An infrared receiver under the tail of a toy quadcopter picks up 940 nm light reflected from walls ahead and to the sides. It needs a cover that also holds it. Measure from the seat inside the belly: a 7.2 mm hole leads down from it. The seat is the floor of an 8.5 mm pocket, open above, that is cut only behind the hole; elsewhere the belly's floor lies up to 0.28 mm lower. The belly's lowest edges nearby are 2.1 mm below the seat, and the ground is 9.4 mm below. The receiver is 3 mm round and 4 mm long to its rounded tip, under a 3.8 mm flange. Its tip must look out below the belly, and landings must not push the cover in. Build rate: 100,000 a year.

Polycarbonate darkened with an infrared-passing dye lets 940 nm through, hides the receiver and stands up to knocks, and it moulds well at this size. Carbon black would block the light, so the order must name the dye. The dome goes in from above. An 8.2 mm flange rests on the seat and is bonded there; that bond alone resists a push from below. The pocket's floor alone would bear only about 30% of the flange's ring, 3.6 of 12.1 mm2, and the rest would stand up to 0.28 mm clear of the belly's floor. So the belly's designer is asked for a ring round the hole, 0.28 mm high and 8.5 mm across, with its top level with the pocket's floor. The belly doesn't have it yet, and needs it before it is made: the ring completes the seat, so that the flange can be bonded all round.

The receiver's flange sits on top of the dome's 1 mm flange, which puts its tip 3.0 mm below the seat, 0.9 mm under the belly's edges. The dome ends 4.2 mm below the seat, so 1.05 mm of plastic covers the tip and 5.2 mm remains to the ground, and a landing on a flat floor doesn't touch it. Its body is 7 mm across with a 3 mm round at the bottom, which lets it slide over carpet. The bore narrows from 3.2 mm at its mouth to 3.1 mm, a close fit that keeps the receiver upright, and glue under the receiver's flange holds it in. The mould parts at the flange, and the gate is on the flange's top, out of the light's way.

The model, in CadQuery:

```python
"""Sensor dome, as it hangs in the belly: z = 0 is the ground, and the seat is at z = 9.4."""

import cadquery as cq

WALL = 1.0
DOME_D = 7
DOME_FLANGE_D = 8.2
DOME_SEAT_Z = 9.4
DOME_Z = 5.2
RECEIVER_D = 3


def figure(corners):
    """A polygon through (u, v) or (u, v, corner radius)."""
    points = [c[:2] for c in corners]
    plan = cq.Sketch().polygon(points + points[:1])
    for u, v, r in (c for c in corners if len(c) > 2 and c[2]):
        plan = plan.reset().vertices(cq.selectors.NearestToPointSelector((u, v, 0))).fillet(r)
    return plan.reset()


def turned(corners):
    """A profile in (r, z), turned about z."""
    return cq.Workplane("XZ").placeSketch(figure(corners)).revolve(360, (0, 0, 0), (0, 1, 0))


r, bore, top = DOME_D / 2, RECEIVER_D / 2 + 0.05, DOME_SEAT_Z + WALL
dome = turned([(0, DOME_Z), (r - 0.05, DOME_Z, 3), (r, DOME_SEAT_Z), (DOME_FLANGE_D / 2, DOME_SEAT_Z), (DOME_FLANGE_D / 2, top), (bore + 0.05, top),
               (bore, DOME_Z + 1.05, 1.4), (0, DOME_Z + 1.05)])

result = dome
```
